Each air cylinder in a joining station pushes its slide through a floating coupling. This plate closes the pocket that holds the coupling's head, and takes its push.

- The head is 24 mm across and floats 1 mm sideways in a 26 mm pocket, so it rubs on the plate.
- The aluminium housing has M4 threads 12 mm deep, 19 mm either side of the axis.
- Worst push: 754 N, away from the housing.
- On two of the three axes the plate's outer face also strikes a steel bolt head, 13 mm across flats, at the end of every stroke, with 483 N.
- On the third, a flange covers part of the plate, 6 mm from the head's face.
- On one of the first two, a wall round the bolt comes within 3 mm of the plate.
- Room across the axis: 52 x 31 mm.
- Yearly need: 30, all alike.

Rubbing on one face and repeated blows on the other call for a hard plate. It is O1 tool steel, milled, hardened to 54 HRC, ground flat and blackened.

At 50 x 28 mm it covers the 26 mm pocket and still reaches both M4 threads. The flange limits the thickness to less than 6 mm. The full 6 mm would leave no gap: a plate slightly too thick would hold the flange off the housing. So the plate is 5.8 mm thick, ground to within 0.05 mm. Even in a recess milled 0.1 mm too shallow, the thickest plate then stays 0.05 mm clear of the flange. The screws are countersunk, because a wall comes within 3 mm of the plate's outer face.

The push goes away from the housing, so the screws carry it: 754/2 = 377 N each, or 43 MPa in M4. Between them the plate bends. With the whole load taken at the centre, the moment is 377 x 19 = 7.2 N·m. At its thinnest, a section of 28 x 5.75 mm gives 46 MPa, which hardened O1 carries easily.

The corners have a 6 mm radius, so that an ordinary end mill can cut the matching recess in the housing.

The model, in CadQuery:

```python
"""Thrust plate."""

import cadquery as cq

CLEARANCE = {4: 4.5, 5: 5.5, 6: 6.6, 8: 9.0}  # ISO 273 medium
COUNTERSINK = {4: 9.2}  # for ISO 10642

THRUST_L = 50
THRUST_W = 28
THRUST_T = 5.8  # ground to within 0.05; stays clear of the flange that covers part of it at 6
THRUST_R = 6
THRUST_SCREW = 19

result = (
    cq.Workplane("XY")
    .box(THRUST_L, THRUST_W, THRUST_T, centered=(True, True, False))
    .edges("|Z")
    .fillet(THRUST_R)
    .faces(">Z")
    .workplane(origin=(0, 0, THRUST_T))
    .pushPoints([(-THRUST_SCREW, 0), (THRUST_SCREW, 0)])
    .cskHole(CLEARANCE[4], COUNTERSINK[4], 90)
)
```
